The knee of a folding hatch stay must stop just short of straight, so that it folds again by itself. A stud fixed in one bar does this by meeting the other bar's edge.

- Both bars are flat steel, 25 wide and 4 thick, 0.3 mm apart, on a common pivot.
- Hole for the stud: on the first bar's middle line, 56.8 mm past the pivot, 6.2 mm across, countersunk at 90° to 11.2 mm on the face away from the other bar.
- The bars must stop 18° from in line, within 1°.
- Force at the stop: 1.0 kN at the rated load, 1.7 kN at the proof load.
- Nothing may stand proud of the countersunk face.
- It is never taken out.
- Two a ladder, 60,000 a year.

The diameter follows from the stop angle. The stud's centre lies 56.8 × sin 18° = 17.5 mm from the other bar's middle line; half the bar takes 12.5 mm, which leaves a radius of 5 mm. So the head is a plain 10 mm cylinder.

It is cold-headed from soft C10C steel, which lets the tail be riveted. The 6 mm tail fills the countersink to 9.2 mm and ends 1 mm below the face. The shoulder sits flat on the bar.

The other bar presses 2.3 mm from the shoulder, so the tail sees at most 1.0 kN × 2.3 mm = 2.3 Nm, about 110 MPa, and 185 at the proof load. The head is 10 mm long and reaches 5.7 mm past the other bar, so the bar cannot slip off if it bends sideways. Its edge has a 0.5 mm chamfer.

The model, in CadQuery:

```python
"""Stop stud."""

import cadquery as cq

T = 3
SINK_D = 9.2
TAIL_D = 6
STUD_D, STUD_L = 10, 10
SET_TAIL = [(TAIL_D / 2, 0), (TAIL_D / 2, (SINK_D - TAIL_D) / 2 - T), (SINK_D / 2, -T), (0, -T)]
STUD_PROFILE = [(STUD_D / 2, 0), (STUD_D / 2, STUD_L - 0.5), (STUD_D / 2 - 0.5, STUD_L), (0, STUD_L)]

stud = (
    cq.Workplane("XZ")
    .polyline(SET_TAIL[::-1] + STUD_PROFILE)
    .close()
    .revolve(360, (0, 0, 0), (0, 1, 0))
)

result = stud
```
